Eighteen times a year we fit an infrared distance sensor to a small turning head, where it has to look straight ahead. Design what holds it. Coordinates are from the head's turning axis: x forward, y left, z up.

- The sensor is a block 18 mm wide (y), 44.5 high and 11 deep. Its back is at x 5, its centre at y 22, z -20.
- Two M2 holes run through it from front to back at y 27.5, 37 mm apart in height.
- A socket, 5 mm wide and 10 high, stands 4 mm out of the middle of its back. The plug is pulled by hand.
- The head offers a flat side at y 11, from x -20 to 12 and z -20 to 0, with M4 threads at x -11 and -2.5, z -13. The screws are M4 x 6, with 7.6 mm button heads, and must enter 4 mm.
- The servo can push with 0.18 N m against an obstacle.
- Indoor use.

The sensor looks out of its front, and its screws run through to its back, so a plate goes behind it, from x 2.5 to 5, joined to a leg on the head's side. Sintered PA12 gives both in one piece without a mould or supports.

The plate is 45 mm high and ends at y 31.5, just past the sensor. A 6 x 11 mm window leaves the socket half a millimetre all round, so the plug goes in from behind. Two 2.4 mm holes take M2 screws right through sensor and plate.

The leg is 2.5 mm thick. Seats of 8.2 mm diameter leave 2 mm under the heads, which gives the M4 screws their 4 mm of thread. The front seat ends 0.9 mm short of the plate, so its screw can be reached.

Blocked at its outer edge, the plate takes 0.18 / 0.0315 = 5.7 N. Where it meets the leg, which is 26 mm high there, that makes about 4 MPa.

The model, in FreeCAD:

```python
"""Infrared bracket."""

import FreeCAD as App
import Part
from FreeCAD import Vector

M2_CLEAR = 2.4
M4_CLEAR = 4.5
CRADLE_W = 22
CRADLE_H = 20
CHEEK_SCREWS = (-11, -2.5)
CHEEK_SCREW_Z = -13
CHEEK_GRIP = 2
BRACKET_T, BRACKET_X0, BRACKET_TOP, RANGER_Z, RANGER_H = 2.5, -16, -2, -20, 45
INFRARED_Y, INFRARED_X, INFRARED_SIZE = 22, 5, (18, 44.5, 11)
INFRARED_HOLES = [(5.5, -18.5), (5.5, 18.5)]
RANGER_SOCKET = (5, 10, 4)


def ranger_bracket(side, plate_x, middle, width):
    """An angle: its leg lies on the cradle's cheek, its plate, from plate_x forward, carries a ranger."""
    cheek = side * CRADLE_W / 2
    outward = Vector(0, side, 0)
    points = [(BRACKET_X0, BRACKET_TOP), (BRACKET_X0, -CRADLE_H), (plate_x - 6, -CRADLE_H), (plate_x + BRACKET_T, -CRADLE_H - 8), (plate_x + BRACKET_T, BRACKET_TOP)]
    profile = Part.makePolygon([Vector(x, cheek, z) for x, z in points + points[:1]])
    leg = Part.Face(profile).extrude(outward * BRACKET_T)
    for x in CHEEK_SCREWS:
        leg = leg.cut(Part.makeCylinder(M4_CLEAR / 2, BRACKET_T, Vector(x, cheek, CHEEK_SCREW_Z), outward))
        seat = Vector(x, cheek + side * CHEEK_GRIP, CHEEK_SCREW_Z)
        leg = leg.cut(Part.makeCylinder(4.1, BRACKET_T, seat, outward))  # seats of the screws' heads
    edge = middle + side * width / 2
    plate = Part.makeBox(BRACKET_T, abs(edge - cheek), RANGER_H, Vector(plate_x, min(cheek, edge), RANGER_Z - RANGER_H / 2))
    plate = plate.makeFillet(1, [e for e in plate.Edges if abs(e.Length - BRACKET_T) < 1e-6])
    return leg.fuse(plate).removeSplitter()


bracket = ranger_bracket(1, INFRARED_X - BRACKET_T, INFRARED_Y, INFRARED_SIZE[0] + 1)

plug_w, plug_h = RANGER_SOCKET[0] + 1, RANGER_SOCKET[1] + 1
back = INFRARED_X - BRACKET_T
cuts = [Part.makeBox(BRACKET_T, plug_w, plug_h, Vector(back, INFRARED_Y - plug_w / 2, RANGER_Z - plug_h / 2))]  # way of the plug
for y, z in INFRARED_HOLES:
    cuts.append(Part.makeCylinder(M2_CLEAR / 2, BRACKET_T, Vector(back, INFRARED_Y + y, RANGER_Z + z), Vector(1, 0, 0)))

result = bracket.cut(cuts).removeSplitter()
Part.show(result)
```
